- Guides the poppet of an oil bypass valve, carries its spring, and acts as the nut that clamps the valve's seat into a collar.
- Datum: the collar's flat underside; distances run downwards.
- The seat's M50 × 1.5 male thread projects 12 mm. Its 40 mm sealing edge is at 11.5 mm.
- The steel poppet is 46.7 mm across and 35 mm long. Closed, its lower end is at 44.5 mm. It must stop after 8 mm of travel.
- The spring is 40 mm outside and rests on a 12 mm thick M50 × 1.5 retainer, nominally from 67.5 to 79.5 mm, which needs a few millimetres of adjustment.
- Spring force: 500 N closed, 730 N open. A 15 bar surge can put 2.6 kN on the stop.
- 200 l/min must leave sideways into a 107 mm tube.
- Oil holds particles up to 50 µm, -20 to +90 °C. 1,500 a year.

Nut, guide, stop and spring housing share one axis, so I turn them as one sleeve from 6061-T6, 58 mm outside and 83 mm long. That leaves over 24 mm all round for oil in the tube.

Both ends are threaded M50 × 1.5: 12 mm for the seat and 18 mm for the retainer, which gives it room to adjust. A 4 mm relief ends each thread.

The guide bore is 47 mm. Its 0.15 mm a side is three times the largest particle. At 52.5 mm the bore steps down to 43 mm, which stops the poppet after 8 mm and still lets the spring through. The ledge meets the poppet's rim on about 190 mm², so 2.6 kN gives 14 MPa.

Six drilled 16 mm windows open 1,206 mm², close to the seat's 1,257 mm². They sit just below the seat, with about 8 mm of web between them. At full travel the poppet still covers their lower 6 mm, which leaves about 780 mm² open. 200 l/min leaves through that at 4.3 m/s and loses roughly 0.2 bar when the oil is warm, little beside the 4 bar that open the valve (500 N on 1,257 mm²).

The model, in build123d:

```python
"""Valve cage, upright: z = 0 is its lower end, and the collar's underside lies at z = 83."""

from build123d import *

COLLAR_H = 21
JOINT_Z = 852  # the collar's top face, measured up from the foot of the whole filter element
EDGE = 0.5
LIFT = 8
SEAT_BORE = 40
SEAT_LAND = 0.5
THREAD_D = 50
NOSE_H = 12
RELIEF_W = 4
RELIEF_D = 50.6
CAGE_D, CAGE_H, GUIDE_D, LEDGE_D, ADJUST_H = 58, 83, 47, 43, 18
WINDOWS, WINDOW_D, WINDOW_DOWN = 6, 16, 21
POPPET_H = 35
POPPET_TIP = 36
COLLAR_Z = JOINT_Z - COLLAR_H
SEAT_Z = COLLAR_Z - NOSE_H
CAGE_Z = COLLAR_Z - CAGE_H
POPPET_Z = SEAT_Z + SEAT_LAND + (SEAT_BORE - POPPET_TIP) / 2 - POPPET_H
LEDGE_H = POPPET_Z - LIFT - CAGE_Z


def turned(outside, inside):
    """A turned body from its outer and inner contour, each as (diameter, z) from the bottom up."""
    with BuildPart() as body:
        with BuildSketch(Plane.XZ):
            Polygon(*[(d / 2, z) for d, z in outside + inside[::-1]], align=None)
        revolve(axis=Axis.Z)
    return body.part


def band(d, z0, z1, edge=EDGE):
    """A diameter with both edges chamfered; a bore takes a negative edge."""
    return [(d - 2 * edge, z0), (d, z0 + abs(edge)), (d, z1 - abs(edge)), (d - 2 * edge, z1)]


def ring(outer, inner, z, height):
    return turned([(outer, z), (outer, z + height)], [(inner, z), (inner, z + height)])


CAGE_OUT = band(CAGE_D, 0, CAGE_H)
GUIDE_TOP, LEDGE_FOOT = CAGE_H - NOSE_H - RELIEF_W, ADJUST_H + RELIEF_W
CAGE_IN = [(THREAD_D + 2 * EDGE, 0), (THREAD_D, EDGE), (THREAD_D, LEDGE_FOOT), (LEDGE_D, LEDGE_FOOT), (LEDGE_D, LEDGE_H),
           (GUIDE_D, LEDGE_H), (GUIDE_D, GUIDE_TOP), (THREAD_D, GUIDE_TOP), (THREAD_D, CAGE_H - EDGE), (THREAD_D + 2 * EDGE, CAGE_H)]

with BuildPart() as cage:
    add(turned(CAGE_OUT, CAGE_IN))
    for z in (ADJUST_H, GUIDE_TOP):
        add(ring(RELIEF_D, THREAD_D, z, RELIEF_W), mode=Mode.SUBTRACT)
    with Locations((0, 0, CAGE_H - WINDOW_DOWN)), PolarLocations(CAGE_D / 2, WINDOWS):
        Cylinder(WINDOW_D / 2, CAGE_D / 2, rotation=(0, 90, 0), mode=Mode.SUBTRACT)

result = cage.part
```
